Rotating top of a drone's outrunner motor. It joins magnet ring, shaft and propeller. Heights are from the motor's seat.

- Shaft: 6 mm seat, up to 0.036 mm oversize, from a 7.6 mm collar at z 22.5 to z 26.8, then 5 mm. No key or flat.
- Propeller: clamps on a flat face at z 27.
- Steel ring: 37 mm outside, 34 mm bore, z 7 to 21.5.
- Fourteen magnets, 20 degrees of arc each, z 8 to 19, against the ring's bore. They must be evenly spaced to 0.1 mm.
- Stator: 31 mm across, top at z 18.5; its winding reaches z 20.8 at radius 14. It needs cooling air through this part.
- Loads: 0.6 N m, 30 N of lift, 13,500 rpm; 1.6 N m while the propeller's nut is turned.
- 8,000 a year, used outdoors.

The shaft has no key, so a press fit must hold 1.6 N m over a seat only about 3.5 mm long. That needs a strong, light metal: 7075-T6, turned so that bore and lip share one axis, then milled.

A lip of 33.96 mm enters the steel ring, and a 37 mm rim seats on it. The lip's 32.2 mm bore clears the stator by 0.6 mm. Fourteen pockets, 2 mm deep and 20.3 degrees wide, leave teeth that space the magnets while their glue sets.

Air passes through five windows between pairs of spokes, and through a 2.2 mm slot in each pair. Each spoke is 1.7 mm wide. At 0.6 N m it takes 3.8 N at the rim; over 6.8 mm, on a root about 3.6 mm deep, that is some 15 MPa.

The crown slopes from the rim up to a 15 mm hub face for the propeller. Underneath it slopes too, and clears the winding by 0.8 mm.

CAD program (build123d, mm):

```python
"""Bell. The finished rotor is balanced with epoxy putty"""

import math
from build123d import *

BEARING_BORE = 6
GLUE_GAP = 0.04
RING_D = 37
RING_Z = 7
RING_H = 14.5
RING_BORE = 34  # the steel ring's 1.5 mm wall carries the magnets' flux, at or above the steel's knee
POLES = 14
MAGNET_ARC = 20
COMB_H, POCKET_ARC = 2, MAGNET_ARC + 0.3  # the bell's teeth space the magnets to 0.1 mm
BELL_LIP_Z, BELL_LIP_BORE, BELL_RIM_TOP, BELL_HUB_Z, BELL_TOP, BELL_HUB_D = 19, 32.2, 22.2, 22.5, 27, 15
SPOKE_PAIRS, SPOKE_PAIR_W, SPOKE_SLOT_W, WINDOW_IN, WINDOW_OUT = 5, 5.6, 2.2, 8.2, 16


def profile(corners, plane=Plane.XY):
    """A polygon with a radius at each corner."""
    with BuildSketch() as sketch:
        Polygon(*[c[:2] for c in corners], align=None)
        for x, y, *radius in corners:
            if radius and radius[0]:
                fillet(sketch.vertices().sort_by_distance((x, y, 0))[0], radius[0])
    return plane * sketch.sketch


COMB_Z = BELL_LIP_Z - COMB_H
BELL_OUTSIDE = [(RING_BORE / 2 - 0.3, COMB_Z), (RING_BORE / 2 - GLUE_GAP / 2, COMB_Z + 0.3), (RING_BORE / 2 - GLUE_GAP / 2, RING_Z + RING_H), (RING_D / 2, RING_Z + RING_H),
                (RING_D / 2, BELL_RIM_TOP), (RING_D / 2 - 0.5, BELL_RIM_TOP + 0.5), (WINDOW_OUT + 0.5, BELL_RIM_TOP + 0.5), (WINDOW_OUT - 3, BELL_TOP - 2), (BELL_HUB_D / 2 + 0.5, BELL_TOP - 0.5), (BELL_HUB_D / 2, BELL_TOP)]
BELL_INSIDE = [(BEARING_BORE / 2, BELL_TOP), (BEARING_BORE / 2, BELL_HUB_Z + 0.3), (BEARING_BORE / 2 + 0.3, BELL_HUB_Z), (WINDOW_OUT - 3, BELL_HUB_Z), (BELL_LIP_BORE / 2, BELL_LIP_Z + 1.3), (BELL_LIP_BORE / 2, COMB_Z)]


def bell_windows():
    """The wide windows, and the slot in each pair of spokes."""
    with BuildSketch() as sketch:
        Circle(WINDOW_OUT)
        Circle(WINDOW_IN, mode=Mode.SUBTRACT)
        with PolarLocations(WINDOW_OUT, SPOKE_PAIRS):
            Rectangle(2 * WINDOW_OUT, SPOKE_PAIR_W, mode=Mode.SUBTRACT)
        fillet(sketch.vertices(), 1.3)
        with PolarLocations((WINDOW_IN + 1 + WINDOW_OUT) / 2, SPOKE_PAIRS):
            SlotOverall(WINDOW_OUT - WINDOW_IN - 1, SPOKE_SLOT_W)
    return sketch.sketch


spread = RING_D * math.tan(math.radians(POCKET_ARC / 2))
with BuildPart() as bell:
    revolve(profile(BELL_OUTSIDE + BELL_INSIDE, Plane.XZ), Axis.Z)
    extrude(bell_windows(), BELL_TOP, mode=Mode.SUBTRACT)
    with BuildSketch(Plane.XY.offset(COMB_Z)):  # a pocket for each magnet
        with PolarLocations(0, POLES):
            Polygon((RING_D / 4, -spread / 4), (RING_D, -spread), (RING_D, spread), (RING_D / 4, spread / 4), align=None)
    extrude(amount=COMB_H, mode=Mode.SUBTRACT)

result = bell.part
```
